Job: join the tops of two upright guide rods beside a robot's drive wheel, and take the push of the springs round them. 300 a year.

Take the point midway between the rods as datum, at the plate's underside. The rods stand 59 mm to each side. Their ends are 11.92 mm in diameter, tapped M6, and rise 1.5 mm above the datum. A 21 mm spring round each rod pushes up with up to 47 N.

Two more things fasten on top with M4 threads. A bracket that holds the robot's outer tub has holes 10 mm to each side of the middle. Two spacers for a cover stand 25 mm to each side. The bracket reaches 97 mm outward, square to the line of the rods, and may get 50 N downward at its end from a knock. The cover's underside is 14 mm above the datum.

A flat strip does this: 4 mm mild steel, 146 × 28 mm, with 6 mm corners. The 28 mm width covers the 21 mm springs with 3.5 mm to spare on each side.

The outline is laser cut. Two seats, 12 mm across and 1.5 mm deep, are milled in the underside, because the distance between the rods decides whether the wheel slides freely; 6.6 mm holes alone would leave them loose. That leaves 2.5 mm under the M6 screw heads.

The knock twists the strip with 50 N × 97 mm = 4.85 N m, half toward each rod. Away from the holes, the shear is about 2,425 / (0.3 × 28 × 4²) = 18 MPa. Four M4 threads at 10 and 25 mm from the middle go right through the 4 mm, so bracket and spacers need no nuts. It is tumbled and zinc plated.

The part in CadQuery (millimetres):

```python
"""Tie plate."""

import cadquery as cq

TUB_BRACKET_SCREW_Y = 10
ROD_Y = 59
ROD_D = 12
TIE_T = 4
TIE_POST_Y = 25
ROD_HEAD = 1.5
SIDES = (1, -1)
CLEAR = {3: 3.4, 4: 4.5, 5: 5.5, 6: 6.6}

ROD_HEADS = [(0, -ROD_Y), (0, ROD_Y)]
TIE_THREADS = [(0, side * y) for y in (TIE_POST_Y, TUB_BRACKET_SCREW_Y) for side in SIDES]

plate = (
    cq.Workplane("XY")
    .box(28, 2 * (ROD_Y + 14), TIE_T, centered=(True, True, False))
    .edges("|Z")
    .fillet(6)
    .faces("<Z")
    .workplane(origin=(0, 0, 0))
    .pushPoints(ROD_HEADS)
    .cboreHole(CLEAR[6], ROD_D, ROD_HEAD)
    .faces(">Z")
    .workplane(origin=(0, 0, 0))
    .pushPoints(TIE_THREADS)
    .hole(4)
)

result = plate
```
